- Lower half of the closed, greased housing for a robot vacuum's right wheel drive and side brush.
- Datum: robot's centre; x outward to the right, y rearward, z from the floor.
- Chassis: floor at z 12; posts for 2.6 mm screws at (88, 46.5), (101, -62), (57, -74), tops at z 30.4.
- A cover closes it at z 32, with two 2.6 mm screws of its own at (62, 45.5) and (90, -34).
- Axle: y 12, z 28; bushes 8 x 4 mm, from x 56 and 91.
- Cross shaft: 2 mm ends, x 55.5 to 95.5, y -4.9, z 30.9.
- Motor: axis along y at x 73.5, z 45; 6.1 mm bosses, faces at y 9 and 34, flat underside at z 37.5.
- Upright: 2 mm shaft (64.2, 0.1); 2 mm idler pins (73, -18.7), (73.3, -49.1); 6 mm brush journal (81, -78.5). Idlers and brush gear are 32 mm across, with undersides at z 14.8; the idlers' hubs start at z 16.7.
- Beside the wheel, keep within x 54.1 to 97.2.
- Wheel load: 6.7 N at x 107.5.
- 100,000 a year.

Several shafts turn in this case, so I make it of acetal: in grease, steel runs in it directly and only the loaded axle needs bushes. At this volume it is injection moulded.

Every cross seat is a slot open at the top. Shafts, bushes and motor drop in, the cover closes them, and the mould opens straight without slides. The cross shaft's slot is 2.2 mm wide for its 2 mm ends.

The wheel overhangs, so the inner bush presses down with 6.7 x 14.5 / 35 = 2.8 N on its pillow. The outer one pushes up with 9.5 N, which the cover must take.

Walls are 1.6 mm. The nose round the brush gear has 18.8 mm radius outside, which leaves about 0.8 mm beside the teeth. Bosses on the floor hold the idler pins in 1.95 mm press bores. Three lugs, 1.6 mm thick, lie on the chassis posts under the cover's lugs, so one screw clamps both.

CAD program (CadQuery, mm):

```python
"""Right gear case, drawn as the left one and mirrored. Here x runs outward to the left, so the part lies at negative x."""

import math
import cadquery as cq

WALL = 2  # shell, lid and chassis
THIN = 1.6  # inner housings
DRAFT = 1
RIB_DRAFT = 0.6  # ribs, posts and deep wells
PLAY = 0.25  # running fits in mouldings
TIGHT = 0.05
SIDES = (1, -1)  # left, right
FAR = 200  # reach of cutters
BOSS = 5.6
PILOT = 2.05
CLEAR = 2.9
PILOT_DEPTH = 8
EAR = 8  # width of a screw's lug
BELLY_Z = 10  # floor clearance
FLOOR_Z = BELLY_Z + WALL
WHEEL_D = 56
AXLE_Y = 12
AXLE_Z = WHEEL_D / 2
AXLE_D = 4.95
BUSH_D = 8
BUSH_L = 4
BUSH_X = (56, 91)
PIN_D = 2
MODULE = 0.6
WORM_D = 6.6
WORM_X = 73.5
WORM_WHEEL_TEETH = 36
PINION_TEETH = 13
AXLE_TEETH = 44
STAGE, STAGE_ANGLE = MODULE * (PINION_TEETH + AXLE_TEETH) / 2, 9.8
COMPOUND_Y = AXLE_Y - STAGE * math.cos(math.radians(STAGE_ANGLE))
COMPOUND_Z = AXLE_Z + STAGE * math.sin(math.radians(STAGE_ANGLE))
WORM_Z = COMPOUND_Z + (MODULE * WORM_WHEEL_TEETH + WORM_D) / 2
MOTOR_Y = 9
MOTOR_FLATS = 15.1
MOTOR_L = 25
MOTOR_BOSS = 6.1
CRADLE_Y = (MOTOR_Y - 1.3, MOTOR_Y - 0.15)  # the case's wall and the cover's collar in front of the motor
CASE_X, CASE_Y, CASE_Z, CASE_NOSE_R = (54.4, 96.6), (-68.5, 42), 32, 18.8
CASE_EARS = [((88, 46.5), (88, 40)), ((101, -62), (95, -62)), ((57, -74), (62, -67))]  # screw and root of each lug; the two on the wheel's side carry the robot
CASE_SCREWS = [(62, 45.5), (90, -34)]
BRUSH_AT = (81, -78.5)
TRAIN_MODULE, TAKE_OFF_TEETH, TRAIN_PINION_TEETH, TRAIN_TEETH = 0.8, 20, 14, 38
TRAIN_Z = 14.8
JOURNAL_D = 6
IDLER_PIN_Z = 12.8
IDLER_SEAT_Z = 16.6
IDLER_ANGLE = -65
UPRIGHT_AT = (WORM_X - (MODULE * TAKE_OFF_TEETH + WORM_D) / 2, COMPOUND_Y + 5)
FIRST_STEP, STEP = TRAIN_MODULE * (TRAIN_PINION_TEETH + TRAIN_TEETH) / 2, TRAIN_MODULE * TRAIN_TEETH
IDLER_1 = (UPRIGHT_AT[0] + FIRST_STEP * math.cos(math.radians(IDLER_ANGLE)), UPRIGHT_AT[1] + FIRST_STEP * math.sin(math.radians(IDLER_ANGLE)))
IDLER_WAY = math.atan2(BRUSH_AT[1] - IDLER_1[1], BRUSH_AT[0] - IDLER_1[0]) - math.acos(math.dist(BRUSH_AT, IDLER_1) / (2 * STEP))
IDLER_2 = (IDLER_1[0] + STEP * math.cos(IDLER_WAY), IDLER_1[1] + STEP * math.sin(IDLER_WAY))


def lean(height, draft=DRAFT):
    return height * math.tan(math.radians(draft))


def stadium(start, end, width, z0, z1):
    (xs, ys), (xe, ye) = start, end
    angle = math.degrees(math.atan2(ye - ys, xe - xs))
    return (
        cq.Workplane("XY", origin=((xs + xe) / 2, (ys + ye) / 2, z0))
        .slot2D(math.dist(start, end) + width, width, angle)
        .extrude(z1 - z0)
    )


def block(x0, x1, y0, y1, z0, z1, draft):
    """A block, true to size at z0, drawn to z1 with its sides leaning in; out, if the draft is negative."""
    width, length = abs(x1 - x0), abs(y1 - y0)
    if draft < 0:  # start from the wide end
        grow = 2 * lean(abs(z1 - z0), -draft)
        width, length, z0, z1, draft = width + grow, length + grow, z1, z0, -draft
    return (
        cq.Workplane("XY", origin=((x0 + x1) / 2, (y0 + y1) / 2, z0))
        .rect(width, length)
        .extrude(z1 - z0, taper=draft)
    )


def rod(x, y, z0, z1, d, draft=0):
    """A round post or hole, d across at z0."""
    if not draft:
        return cq.Workplane("XY", origin=(x, y, z0)).circle(d / 2).extrude(z1 - z0)
    height = abs(z1 - z0)
    cone = cq.Solid.makeCone(d / 2, d / 2 - lean(height, draft), height, cq.Vector(x, y, z0), cq.Vector(0, 0, z1 - z0))
    return cq.Workplane(obj=cone)


def bore(x, y, z0, z1, d, draft=0, lead=0.3):
    """A hole from z0 to z1, with a lead-in chamfer at z0."""
    way = math.copysign(lead, z1 - z0)
    return (
        cq.Workplane("XZ", origin=(x, y, 0))
        .polyline([(0, z0), (d / 2 + lead, z0), (d / 2, z0 + way), (d / 2 - lean(abs(z1 - z0), draft), z1), (0, z1)])
        .close()
        .revolve(360, (0, 0, 0), (0, 1, 0))
    )


def pilot(x, y, z0, z1, d=PILOT):
    """The cored hole for a tapping screw."""
    return bore(x, y, z0, z1, d, RIB_DRAFT)


def case_form(z1, grow=0.0):
    """The case's outline, drawn from its rim down to z1."""
    body = (
        cq.Workplane("XY", origin=(sum(CASE_X) / 2, sum(CASE_Y) / 2, CASE_Z))
        .sketch()
        .rect(CASE_X[1] - CASE_X[0] + 2 * grow, CASE_Y[1] - CASE_Y[0] + 2 * grow)
        .vertices()
        .fillet(4 + grow)
        .finalize()
        .extrude(z1 - CASE_Z, taper=DRAFT)
    )
    return body.union(rod(*BRUSH_AT, CASE_Z, z1, 2 * (CASE_NOSE_R + grow), DRAFT))


def saddle(x0, x1, y, z, d, top):
    """A slot, open at the top, for a shaft along x."""
    corners = [(y - d / 2 - 0.1, top), (y - d / 2, z - d / 2), (y + d / 2, z - d / 2), (y + d / 2 + 0.1, top)]
    profile = cq.Sketch().polygon([*corners, corners[0]]).vertices("<Y").fillet(d / 2 - 0.02)
    return cq.Workplane("YZ", origin=(x0, 0, 0)).placeSketch(profile).extrude(x1 - x0)


def case_slots():
    """Seats for the bushes and the cross shaft, and the axle's way out."""
    pin = PIN_D + 0.2
    return [
        *[saddle(x - 0.05, x + BUSH_L + 0.05, AXLE_Y, AXLE_Z, BUSH_D, CASE_Z) for x in BUSH_X],
        saddle(BUSH_X[0], CASE_X[1] + 0.5, AXLE_Y, AXLE_Z, AXLE_D + 1, CASE_Z),
        saddle(CASE_X[0] + 0.9, CASE_X[1] - 0.9, COMPOUND_Y, COMPOUND_Z, pin, CASE_Z),
    ]


def make_left_gear_case():
    floor, (x0, x1) = FLOOR_Z + THIN, CASE_X
    case = case_form(FLOOR_Z)
    for screw, root in CASE_EARS:
        case = case.union(stadium(screw, root, EAR, CASE_Z - THIN, CASE_Z))
    x, y = CASE_SCREWS[0]
    case = (
        case.union(rod(x, y, CASE_Z, CASE_Z - PILOT_DEPTH, BOSS, RIB_DRAFT))
        .union(block(x - 1.3, x + 1.3, CASE_Y[1] - 1, y, CASE_Z, CASE_Z - PILOT_DEPTH, RIB_DRAFT))
        .cut(case_form(floor, -THIN))
    )

    # pillows for the bushes and the cross shaft
    for start, wall, lip in ((BUSH_X[0], x0 + 1, BUSH_X[0] + BUSH_L + 1.2), (BUSH_X[1], x1 - 1, BUSH_X[1] - 1.2)):
        case = case.union(block(wall, lip, AXLE_Y - BUSH_D / 2 - 1.3, AXLE_Y + BUSH_D / 2 + 1.3, CASE_Z, floor, -RIB_DRAFT))
        for s in SIDES:
            case = case.cut(block(start, start + BUSH_L, AXLE_Y + s * 0.7, AXLE_Y + s * BUSH_D / 2, CASE_Z, floor, RIB_DRAFT + 0.2))
    for wall, end in ((x0 + 1, x0 + 3.1), (x1 - 1, x1 - 4)):
        case = case.union(block(wall, end, COMPOUND_Y - 2, COMPOUND_Y + 2, CASE_Z, floor, -RIB_DRAFT))

    # motor cradle: a wall for each of its bosses and a rib under its flat
    boss_way = (
        saddle(0, FAR, 0, WORM_Z, MOTOR_BOSS + 0.1, WORM_Z + 1)
        .rotate((0, 0, 0), (0, 0, 1), 90)
        .translate((WORM_X, 0, 0))
    )
    for y0, y1 in (CRADLE_Y, (MOTOR_Y + MOTOR_L + 0.15, MOTOR_Y + MOTOR_L + 1.3)):
        case = case.union(block(WORM_X - 5.2, WORM_X + 5.2, y0, y1, WORM_Z + 1, floor, -RIB_DRAFT).cut(boss_way))
    case = case.union(block(WORM_X - 0.6, WORM_X + 0.6, AXLE_Y + 4, MOTOR_Y + MOTOR_L + 0.5, WORM_Z - MOTOR_FLATS / 2, floor, -RIB_DRAFT))

    # bosses for the idlers' pins, the upright shaft, the brush gear and the cover's screw
    for at in (IDLER_1, IDLER_2):
        case = case.union(rod(*at, IDLER_SEAT_Z, floor, PIN_D + 3, -DRAFT))
    case = (
        case.union(rod(*UPRIGHT_AT, TRAIN_Z - 0.1, floor, PIN_D + 3.4))
        .union(rod(*BRUSH_AT, TRAIN_Z - 0.1, floor, JOURNAL_D + 3.6))
        .union(rod(*CASE_SCREWS[1], CASE_Z, floor, BOSS, -RIB_DRAFT))
    )

    for slot in case_slots():
        case = case.cut(slot)
    case = case.cut(rod(*CASE_SCREWS[1], CASE_Z - PILOT_DEPTH - 1.5, FLOOR_Z, BOSS - 2.6, -RIB_DRAFT))
    for at in (IDLER_1, IDLER_2):
        case = case.cut(bore(*at, IDLER_SEAT_Z, IDLER_PIN_Z, PIN_D - TIGHT))
    case = case.cut(bore(*UPRIGHT_AT, TRAIN_Z - 0.1, FLOOR_Z, PIN_D + 0.2))
    case = case.cut(bore(*BRUSH_AT, TRAIN_Z - 0.1, FLOOR_Z, JOURNAL_D + PLAY))
    for at in CASE_SCREWS:
        case = case.cut(pilot(*at, CASE_Z, CASE_Z - PILOT_DEPTH))
    for screw, _ in CASE_EARS:
        case = case.cut(rod(*screw, CASE_Z - THIN, CASE_Z, CLEAR))
    return case


result = make_left_gear_case().mirror("YZ")
```
